Eight high-voltage diodes and a power resistor in a 2.5 kW supply need a common base that cools them in a fan's air stream.

- Datum: centre of the top face, +y towards the fan, in mm.
- Diodes sit on 25 × 30 mm ceramic blocks at x = ±15 and ±45, y = −59 and −19. Plastic M4 screws at (±30, −59) and (±30, −19) clamp them and reach 9.5 mm below the face. The diodes give up to 30 W in all (estimate: four at a time carry 5 A at 1.5 V).
- Resistor: M4 at (±28.5, 33), up to 76 W (estimate).
- Thermal switch, opening at 80 °C: M4 at (−18, 87).
- Circuit-board spacers: M3 at (±55, −95) and (±55, 65).
- It stands on a flat floor, through which M4 screws rise 7 mm at (±55, ±80).
- The 120 mm fan, its axis 21 mm above the top face, starts at y = 112, a metal strap at y = −115 and a neighbouring unit at x = −70.
- Room air up to 40 °C.
- 300 a year, with money for one small die.

The sink must stay below 80 °C in a 40 °C room, carry parts on a flat top and stand on the floor. An extruded 6063 profile gives fins and feet in one section, and its die is the one tool allowed. Each 200 mm length is sawn off, faced on top, drilled and tapped.

Seven fins hang between two legs, and the floor closes the duct, so air that enters has to run along the fins. They stop 2 mm above the floor, so that only the legs bear on it. The wetted outline is about 700 mm, which over 200 mm makes 0.14 m². To shed 106 W at 40 K above the room, it needs 106 / (0.14 × 40) = 19 W/m²K, or air at roughly 3 to 4 m/s between the fins. Most of the fan stands above the duct, so that speed isn't assured: in the closed supply, a milled sample at full heat must stay less than 40 K above the room before the die is ordered.

The fins taper from 4 to 2 mm at 12 mm pitch. Their gaps widen from 8 to 10 mm, which keeps the die's tongues stout.

The base is 10 mm thick, so the plastic screws get their full 9.5 mm of thread. All the M4 holes in the top fall between fins and can go right through. The 10 mm legs take the blind threads for board and floor, with 3 mm of metal beside each M4.

The part in build123d (millimetres):

```python
"""Rectifier heat sink."""

from build123d import *

PITCH = {3: 0.5, 4: 0.7, 5: 0.8, 25: 1.5}
THREAD_L = 10
CHIP_ROOM = 2
SINK_W = 120
SINK_L = 200
SINK_H = 50
SINK_BASE = 10
FIN_PITCH = 12
FIN_COUNT = 7
BOARD_L = 170
BOARD_SHIFT = (BOARD_L - SINK_L) / 2
RECTIFIER_ROWS = (-44, -4)
DEVICE_PITCH = 30
THERMOSTAT_AT = (-18, 102)
SNUBBER_AT = (0, 48)
SNUBBER_SPAN = 57


def grid(dx, dy, nx=2, ny=2, at=(0, 0)):
    return [(at[0] + (i - (nx - 1) / 2) * dx, at[1] + (j - (ny - 1) / 2) * dy) for j in range(ny) for i in range(nx)]


def shift(points, dx, dy):
    return [(x + dx, y + dy) for x, y in points]


def clamps(rows):
    return [p for y in rows for p in grid(2 * DEVICE_PITCH, 0, 2, 1, (0, y))]


BOARD_HOLES, SINK_FEET = grid(SINK_W - SINK_BASE, BOARD_L - 10), grid(SINK_W - SINK_BASE, SINK_L - 40)
SNUBBER_SCREWS = grid(SNUBBER_SPAN, 0, 2, 1, SNUBBER_AT)
RECTIFIER_TAPPED = clamps(RECTIFIER_ROWS) + SNUBBER_SCREWS + [THERMOSTAT_AT]


def blind_thread(d):
    """The room of a tapped hole under z = 0, with its chip room and drill point."""
    core, floor = (d - PITCH[d]) / 2, -THREAD_L - CHIP_ROOM
    with BuildPart() as hole:
        with BuildSketch(Plane.XZ):
            Polygon((0, 0), (d / 2, 0), (d / 2, -THREAD_L), (core, -THREAD_L), (core, floor), (0, floor - 0.6 * core), align=None)
        revolve()
    return hole.part


def sink_section(top=0):
    """The fins hang between two legs, and the floor closes the duct."""
    x, inside, tip = SINK_W / 2, SINK_W / 2 - SINK_BASE, 2 - SINK_H
    fins = [(at + dx, z) for at, _ in grid(FIN_PITCH, 0, FIN_COUNT, 1) for dx, z in ((-2, -SINK_BASE), (-1, tip), (1, tip), (2, -SINK_BASE))]
    return [(-x, top), (-x, -SINK_H), (-inside, -SINK_H), (-inside, -SINK_BASE), *fins, (inside, -SINK_BASE), (inside, -SINK_H), (x, -SINK_H), (x, top)]


tapped = RECTIFIER_TAPPED

with BuildPart() as sink:
    with BuildSketch(Plane.XZ):
        Polygon(*sink_section(), align=None)
    extrude(amount=SINK_L / 2, both=True)
    with Locations(shift(tapped, 0, BOARD_SHIFT)):
        Hole(2, SINK_BASE)
    with Locations(shift(BOARD_HOLES, 0, BOARD_SHIFT)):
        add(blind_thread(3), mode=Mode.SUBTRACT)
    with Locations([(x, y, -SINK_H) for x, y in SINK_FEET]):
        add(blind_thread(4), rotation=(180, 0, 0), mode=Mode.SUBTRACT)

result = sink.part
```
